- Job: hold the two steel plates of a clamp jaw parallel and 66.5 mm apart between inner faces. Each jaw of this width has two, one at the hook's nose and one behind its throat.
- Each plate is 4.76 mm thick and has an 8.4 mm hole on the stay's axis.
- The rear plate is fixed first. The front plate goes on last, from outside, and is bolted once a pivot pin has lined the plates up.
- At the nose the plate edge is a 10 mm radius about the stay's axis. A beam flange bears on that edge, and the stay must not touch it.
- Loads: knocks and handling; the plates carry the hoist load themselves. When the clamp is wound shut, the two noses of its other jaw stop against the nose stay, one close to each end. A 300 N pull on the handle presses them on with about 8 kN in all.
- Damp, dusty workshops, with vibration.
- 8,000 a year.

The stay is a spacer, so the faced length of 66.5 mm is the size that matters. I turn it from 19.05 mm C45 bar, a stock inch size. That radius, 9.5 mm, stays just inside the plate's 10 mm nose and clear of the flange, while giving each plate a broad seat.

Both ends are tapped M8, so each plate can be bolted on separately from outside. A 16 mm bolt passes 4.76 mm of plate and enters 11.2 mm, about 1.4 diameters. The thread is 15 mm deep, so the bolt clamps the plate before it runs out of thread. The 6.8 mm drilling goes on to 19 mm, which gives the tap three pitches of run-out. When the other jaw stops against the nose stay, each bolt takes about 4 kN in shear; an M8 bolt of class 8.8 breaks at about 17 kN.

Rims and thread mouths have 0.5 mm chamfers. The stay is painted with the threads masked, so that thread-locking adhesive can hold the bolts against vibration.

CAD program (FreeCAD, mm):

```python
"""Outer stay."""

from math import radians, tan

import FreeCAD as App
import Part
from FreeCAD import Vector

INCH = 25.4  # stock bar comes in inch sizes
PLATE_T = 4.76  # the stock plate nearest to 5
DEPTH = 76
OUTER_GAP = round(DEPTH - 2 * PLATE_T, 1)
STAY_D = INCH * 3 / 4
STAY_BOLT = 8
STAY_TAP_L = 15
STAY_DRILL_L = 19
M8_CORE = 6.8
EDGE = 0.5


def drilled(d, depth):
    """A blind hole, up from its mouth at the origin: the wall, which ends depth from the mouth, and the tip of the drill's 140 degree point."""
    wall = Part.makeCylinder(d / 2, depth)
    tip = Part.makeCone(d / 2, 0, d / 2 * tan(radians(20)), Vector(0, 0, depth))
    return wall.fuse(tip)


length = OUTER_GAP

hole = drilled(M8_CORE, STAY_DRILL_L).multiFuse([
    Part.makeCylinder(STAY_BOLT / 2, STAY_TAP_L),
    Part.makeCone(STAY_BOLT / 2 + EDGE, STAY_BOLT / 2, EDGE),
]).removeSplitter()
hole.translate(Vector(0, 0, -length / 2))

bar = Part.makeCylinder(STAY_D / 2, length, Vector(0, 0, -length / 2))
bar = bar.makeChamfer(EDGE, [e for e in bar.Edges if isinstance(e.Curve, Part.Circle)])
for angle in (180, 0):
    bar = bar.cut(hole.rotated(Vector(0, 0, 0), Vector(1, 0, 0), angle))

result = bar
Part.show(result)
```
